A music box crank drives its drum gear through this piece, one gear tooth per turn, at up to three turns a second. Annual quantity 100,000.

Positions are along the crankshaft from the gear's axis, positive toward the handle. The gear has 30 straight teeth, module 0.5, 20 degrees, 4 mm wide, and its axis lies 10.1 mm from the shaft's. Clockwise cranking, seen from the handle, must move the near side of the gear toward the handle.

The shaft is 2.5 mm drawn wire, too thin to thread. It can be squeezed locally into flats 1.5 mm thick, 3.4 mm wide and 1.2 mm long: one at 7.4 to 8.6 mm before this piece goes on from the tip end, and one at -5.7 to -4.5 mm afterwards. Bearing posts face it at -9 and +9 mm.

It must pass 172 N mm if the crank jams, and stop the shaft if someone pulls the handle.

The gear's module and centre distance lead to a 5 mm pitch diameter, with 0.1 mm of play left in the mesh. I turn the worm from C360 brass, which cuts cleanly and runs well against a plastic or metal gear.

The thread is single-start and right-hand with a lead of 1.57 mm, 6 mm outside and 3.75 mm at the root. The 2.53 mm bore slides on the wire and leaves a wall of 0.6 mm under the thread. The threaded part is 9 mm long with sloping ends.

Toward the handle a 3.6 mm hub runs on for 4.2 mm. A slot across its end, 1.6 mm wide and 1.3 mm deep, drops over the first flat and takes the torque. The second flat then closes the way back. The hub ends about 0.3 mm short of the outer post, so a pull on the handle is stopped there by solid brass and not by the gear.

The model, in CadQuery:

```python
"""Worm."""

from math import ceil, pi, radians, tan
import cadquery as cq

MODULE = 0.5
PRESSURE_ANGLE = 20
LEAD, WORM_DEPTH, WORM_ROOT = pi * MODULE, 2.25 * MODULE, 0.33
WORM_D, WORM_L, WORM_HUB_D, WORM_HUB_L = 6, 9, 3.6, 4.2
WORM_BORE, KEYWAY_W, KEYWAY_L = 2.53, 1.6, 1.3  # it slides on; a slot in its hub takes a flat of the shaft

outer, root, hub, end = WORM_D / 2, WORM_D / 2 - WORM_DEPTH, WORM_HUB_D / 2, WORM_L / 2
half = WORM_ROOT / 2 + (WORM_DEPTH + MODULE / 2) * tan(radians(PRESSURE_ANGLE))
turns = ceil(end / LEAD)
groove = (
    cq.Workplane("XZ")
    .polyline([(root, -WORM_ROOT / 2), (outer + MODULE / 2, -half), (outer + MODULE / 2, half), (root, WORM_ROOT / 2)])
    .close()
    .sweep(cq.Wire.makeHelix(LEAD, 2 * turns * LEAD, root), isFrenet=True)
    .translate((0, 0, -turns * LEAD))
)

# Its hub meets the outer post if the crank is pulled
worm = (
    cq.Workplane("XZ")
    .polyline([(0, -end), (hub, -end), (outer, outer - hub - end), (outer, end - outer + hub), (hub, end),
               (hub, end + WORM_HUB_L), (0, end + WORM_HUB_L)])
    .close()
    .revolve(360, (0, 0, 0), (0, 1, 0))
    .cut(groove)
)

bore = cq.Workplane("XY", origin=(0, 0, -end)).circle(WORM_BORE / 2).extrude(WORM_L + WORM_HUB_L)
keyway = (
    cq.Workplane("XY", origin=(0, 0, end + WORM_HUB_L - KEYWAY_L))
    .box(WORM_D, KEYWAY_W, KEYWAY_L, centered=(True, True, False))
)

result = worm.cut(bore).cut(keyway)
```
